Each leg of a gym bench ends in a foot that spreads its load on the floor and can be anchored. The leg is a 76.2 mm round tube leaning 24° from vertical, cut level, its centre 443 mm from the bench's mid-length; it leans inward as it rises, and water inside it must get out. The anchor is M12 and needs its washer and a tool beside the leg. The foot carries up to 1,660 N, on floors that may not be flat, and gets wet when they are mopped. It may reach no further than 625 mm from mid-length and 100 mm to either side of the leg's centre. The yearly need is 2,000.

Cut level, the leaning leg leaves an ellipse of 76 × 83 mm, and the plate has to show a weld ledge all round it. An oval of 160 × 104 mm does so, with at least 6.5 mm to spare and no corners to catch a toe. The leg sits 29 mm inward of the plate's centre. That leaves the outer end for the 14 mm anchor hole, whose edge is 28 mm from the leg, and the leg leans away from the tool.

The plate is 8 mm mild steel. If a high spot in the floor lifts the outer tip, 1,660 N acts 67 mm from the leg: 1,660 × 67 / 1,094 mm³ = 102 MPa, under half of yield. A 10 mm hole at the leg's centre drains the tube. Laser cutting gives the outline and both holes in one operation; tumbling takes off the sharp edges before welding and powder coating.

CAD program (FreeCAD, mm):

```python
"""Foot. The origin lies on the underside at the plate's centre, 472 mm from the bench's mid-length; +X points outward and +Z up."""

import FreeCAD as App
import Part
from FreeCAD import Vector

FOOT_L, FOOT_W, FOOT_T, FOOT_END_R, FOOT_X = 160, 104, 8, 40, 472
ANCHOR_D, ANCHOR_X = 14, 520  # for M12 floor anchors
VENT_D = 10  # drains the leg
LEG_X = 443

a, b, r = FOOT_L / 2, FOOT_W / 2, FOOT_END_R
side_r = ((a - r) ** 2 + b * b - r * r) / (2 * (b - r))
x, y = (a - r) * side_r / (side_r - r), (side_r - b) * r / (side_r - r)
outline = Part.Wire([
    Part.Arc(Vector(-x, -y, 0), Vector(0, -b, 0), Vector(x, -y, 0)).toShape(),
    Part.Arc(Vector(x, -y, 0), Vector(a, 0, 0), Vector(x, y, 0)).toShape(),
    Part.Arc(Vector(x, y, 0), Vector(0, b, 0), Vector(-x, y, 0)).toShape(),
    Part.Arc(Vector(-x, y, 0), Vector(-a, 0, 0), Vector(-x, -y, 0)).toShape(),
])
foot = Part.Face(outline).extrude(Vector(0, 0, FOOT_T))
foot = foot.cut(Part.makeCylinder(ANCHOR_D / 2, FOOT_T + 2, Vector(ANCHOR_X - FOOT_X, 0, -1)))
foot = foot.cut(Part.makeCylinder(VENT_D / 2, FOOT_T + 2, Vector(LEG_X - FOOT_X, 0, -1)))

result = foot
Part.show(result)
```
